Turning at 168 rpm, this shaft takes 35 N m (75 N m at a stall) from a worm wheel to a meat grinder's auger, whose square tail, 13.8 mm over its flats, must slide out forward for washing. Distances count back from the housing's front face: the tail's square reaches from 34 to 56 mm, a 25 x 40 x 7 mm lip seal sits at 42 to 49 mm, a 6005 bearing (25 mm bore) at 51 to 63 mm, the wheel's 20 mm bore with a 6 x 6 x 25 mm key at 112.5 to 140.5 mm, a loose spacer up to 143 mm, and a 6203 bearing (17 mm bore) at 143 to 155 mm. The gear pushes the shaft back with about 340 N, and meat juice can reach the front end. We need 3,000 a year.

Juice at one end and a running seal call for a stainless steel that hardens, so I take 420. The shaft is turned, broached and ground.

A 14 mm square socket, 22 mm deep, takes the tail with 0.2 mm of play. A 14.5 mm pilot hole goes 4 mm deeper to give the broach's chips room. With 1.5 mm corner radii, 3.2 mm of wall is left at the corners inside the 25 mm seat, which serves bearing and seal alike.

Behind it a 30 mm collar gives the front bearing and the wheel their shoulders. The diameter then steps down through 20 mm to 17 mm, so everything else goes on from the rear, and a circlip holds it.

The keyseat is the weakest place. It leaves a full circle of 16.5 mm, and 35 N m / 880 mm³ = 40 MPa in shear, or 85 MPa at a stall. Grooves at the shoulders let the grinding wheel run out.

CAD program (CadQuery, mm):

```python
"""Output shaft. Its z runs forward from the housing's front face, so places behind that face are negative."""

import cadquery as cq

LENGTH = 240
WHEEL_W = 15
WHEEL_L = 28
WHEEL_BORE = 20
WHEEL_KEY = 6
WHEEL_KEY_L = 25
KEYSEAT = 6.5
WORM_Z = -LENGTH // 2  # the worm's axis, midway along the 240 mm housing
SHAFT_Z = -36
FRONT_BEARING_Z = -51
REAR_BEARING_Z = WORM_Z - 23
SEAL, FRONT_BEARING, REAR_BEARING = (25, 40, 7), (25, 47, 12), (17, 40, 12)  # lip seal, 6005 and 6203
SLEEVE_Z, CLIP_Z = FRONT_BEARING_Z - FRONT_BEARING[2], REAR_BEARING_Z - REAR_BEARING[2]
WHEEL_Z = WORM_Z + WHEEL_W / 2
KEY_Z = WHEEL_Z - WHEEL_L / 2
SHAFT_COLLAR = 30
CLIP_D, CLIP_W = 16.2, 1.1  # DIN 471 groove for a 17 mm shaft
TAIL_SQUARE = 14
SQUARE_L = 22
SQUARE_R = 1.5
SQUARE_PILOT = (14.5, 26)
TIGHT = 0.01
FRONT_R, REAR_R, HUB_R = (FRONT_BEARING[0] + TIGHT) / 2, (REAR_BEARING[0] + TIGHT) / 2, WHEEL_BORE / 2 - 0.01
SHAFT_FRONT = [(SEAL[0] / 2 - 0.7, SHAFT_Z), (FRONT_R, SHAFT_Z - 2), (FRONT_R, SLEEVE_Z), (SHAFT_COLLAR / 2, SLEEVE_Z)]
SHAFT_REAR = [(REAR_BEARING[0] / 2 - 0.5, CLIP_Z - 4), (REAR_R, CLIP_Z - 3), (REAR_R, REAR_BEARING_Z + 1),
              (HUB_R, REAR_BEARING_Z + 1), (HUB_R, WHEEL_Z), (SHAFT_COLLAR / 2, WHEEL_Z)]
REAR_GROOVES = [(CLIP_D, CLIP_Z - CLIP_W, CLIP_W), (WHEEL_BORE - 0.6, WHEEL_Z - CLIP_W, CLIP_W),
                (REAR_BEARING[0] - 0.6, REAR_BEARING_Z - 1, 2)]
FRONT_GROOVE = (FRONT_BEARING[0] - 0.6, SLEEVE_Z, 2)


def turn(points):
    """Revolves a half section about z."""
    return cq.Workplane("XZ").polyline(points).close().revolve(360, (0, 0), (0, 1))


def to_axis(points, radius=0):
    """Closes a half section on the axis, or on a bore."""
    return [(radius, points[0][1]), *points, (radius, points[-1][1])]


def drill(z, d, depth):
    """A drilled hole with its point, down from z."""
    return turn([(0, z), (d / 2, z), (d / 2, z - depth), (0, z - depth - 0.3 * d)])


def groove(d, z, width):
    return cq.Workplane("XY", origin=(0, 0, z)).circle((d + 5) / 2).circle(d / 2).extrude(width)


part = turn(to_axis(SHAFT_FRONT + SHAFT_REAR[::-1]))
for sizes in (*REAR_GROOVES, FRONT_GROOVE):
    part = part.cut(groove(*sizes))
part = part.cut(drill(SHAFT_Z, *SQUARE_PILOT))

square = (
    cq.Workplane("XY", origin=(0, 0, SHAFT_Z))
    .rect(TAIL_SQUARE, TAIL_SQUARE)
    .extrude(-SQUARE_L)
    .edges("|Z")
    .fillet(SQUARE_R)
)
key = (
    cq.Workplane("YZ", origin=(KEYSEAT, 0, KEY_Z))
    .slot2D(WHEEL_KEY_L, WHEEL_KEY, 90)
    .extrude(WHEEL_KEY)
)

result = part.cut(square).cut(key)
```
